A 2.5 mm cable leaves a motor reel through the deck above it, and this part carries the two rollers that guide it. Measure from the centre of the opening, on the deck's top. The deck is 3 mm thick and its opening 80.6 x 32.6 mm. The rollers are 10 mm across and 69.4 mm long and turn on loose pins, 4 x 80 mm, lying lengthwise, 7 mm to each side of the middle and 2.1 mm below the top. A 3 mm cover plate, 94 x 74 mm with a 70 x 26 mm slot, lies on this part. Four M4 x 16 screws at ±41 and ±30 mm go through both into nuts under the deck. Four screw heads, 7.6 mm wide and 2.2 high, stay on the deck at ±30 and ±30 mm. The drum's rim turns 12 mm below the top. Cable pull 9 N; rain; 400 a year.

The part has to do two things: space the cover plate off the deck, and hang the rollers in the opening. The upper frame is 5 mm high, which clears the screw heads. Outside the opening it is only a 2 mm rim, two cross ribs and four blocks round the screws, because the plate needs no more support.

A skirt, 80 x 32 mm, drops 7 mm below the deck's top and locates the part in the opening, still clear of the drum. Its end walls are 5 mm thick and carry the pins in 4.3 mm holes. The 70 mm between them gives the rollers 0.6 mm of end play. The pins need no clips: once the skirt is in place, the deck's edge stands 0.3 mm from their ends. Lift the part out, and pins and rollers slide free for a change of cable.

Cross holes below a wide rim would need side cores in a mould. For 400 a year I print it in PA12.

The model, in build123d:

```python
"""Outlet frame."""

from build123d import *

CUT = Mode.SUBTRACT
RIGHT = (1, 0, 0)
SIDES = (-1, 1)
OUTLET_L, OUTLET_W, OUTLET_H, SLOT_L, SLOT_W = 94, 74, 5, 70, 26
OUTLET_SCREWS = [(sx * 41, sy * 30) for sx in SIDES for sy in SIDES]
SKIRT_L, SKIRT_W, OUTLET_RIBS = 80, 32, 40
ROLLER_Y = 7
ROLLER_Z = -2.1
AXLE_D = 4


def aim(point, way, side=None):
    """A place whose z axis points along way."""
    return Plane(origin=point, x_dir=side, z_dir=way).location


CLEAR_M4 = 4.5

with BuildPart() as frame:
    with BuildSketch():  # rim, ribs and screw bosses
        RectangleRounded(OUTLET_L, OUTLET_W, 3)
        RectangleRounded(OUTLET_L - 4, OUTLET_W - 4, 1, mode=CUT)
        with GridLocations(OUTLET_RIBS, 0, 2, 1):
            Rectangle(2, OUTLET_W - 2)
        with Locations(*OUTLET_SCREWS):
            Rectangle(10, 12)
            Circle(CLEAR_M4 / 2, mode=CUT)
    extrude(amount=OUTLET_H)
    with BuildSketch(Plane.XY.offset(OUTLET_H)):
        RectangleRounded(SKIRT_L, SKIRT_W, 2)
    extrude(amount=-OUTLET_H - 7)
    Box(SLOT_L, SLOT_W + 1, 20, mode=CUT)
    with Locations(*[aim((0, s * ROLLER_Y, ROLLER_Z), RIGHT) for s in SIDES]):
        Cylinder(AXLE_D / 2 + 0.15, SKIRT_L, mode=CUT)  # the deck's edge shuts the axles in

result = frame.part
```
